Two of these close the top of a triangular robot frame, each running from a side rail to the nose at 39° to the centreline.

Requirements, with x along the outer edge from the shoulder:
- The side rail is 15 mm square steel tube, cut square at x = 0. Top and bottom faces must come flush with it. A cross tube of the same section butts on its inner side, flush with that end.
- The ear of a 5 mm steel nose plate lies on the outer face from x = 265.7 and starts to bend inward, across the rail's front end, at x = 283.3.
- A blow on the robot's blades puts up to 39 N m in plan into the front end, with 200 N along the rail.
- The frame is welded, and its top corners are ground smooth.
- One piece should do for left and right; two a year.

Bending in plan is what loads this rail, and a closed section suits it. Square tube 15 × 1.5 in S235 comes flush with the side rail and welds to it. Its section modulus is about 309 mm³, so 39,000 / 309 = 126 MPa. The 200 N along it adds 3 MPa, which leaves it well under the yield of 235.

The shoulder end is mitred at 39°, which makes the cut face 19.3 mm wide against a 15 mm rail. The outer edges line up, and the extra 4.3 mm lies against the cross tube, so the weld can tie all three together.

The front end is cut square, 280 mm along the outer edge. The ear overlaps it by 14 mm, and the tube stops before the bend.

There are no holes, and the section is the same both ways up. Turned over, the right rail is the left one.

The model, in CadQuery:

```python
"""Slant rail."""

from math import cos, radians, sin
import cadquery as cq

TUBE, TUBE_R = 15, 2
TUBE_WALL = 1.5
SLANT, SLANT_L = 39, 280  # angle to the centreline, and length along the outer edge


def polar(radius, angle):
    return (radius * cos(radians(angle)), radius * sin(radians(angle)))


def rounded_bar(w, h, r, length):
    return cq.Workplane("YZ").rect(w, h).extrude(length).edges("|X").fillet(r)


def tube(w, h, wall, r, length):
    bore = rounded_bar(w - 2 * wall, h - 2 * wall, r - wall, length)
    return rounded_bar(w, h, r, length).cut(bore)


slant_cut = (
    cq.Workplane("XY")
    .polyline([polar(2 * TUBE, a - SLANT) for a in (90, 180, 270)])
    .close()
    .extrude(TUBE, both=True)
)

rail = (
    tube(TUBE, TUBE, TUBE_WALL, TUBE_R, SLANT_L)
    .translate((0, TUBE / 2, 0))
    .cut(slant_cut)
)

result = rail
```
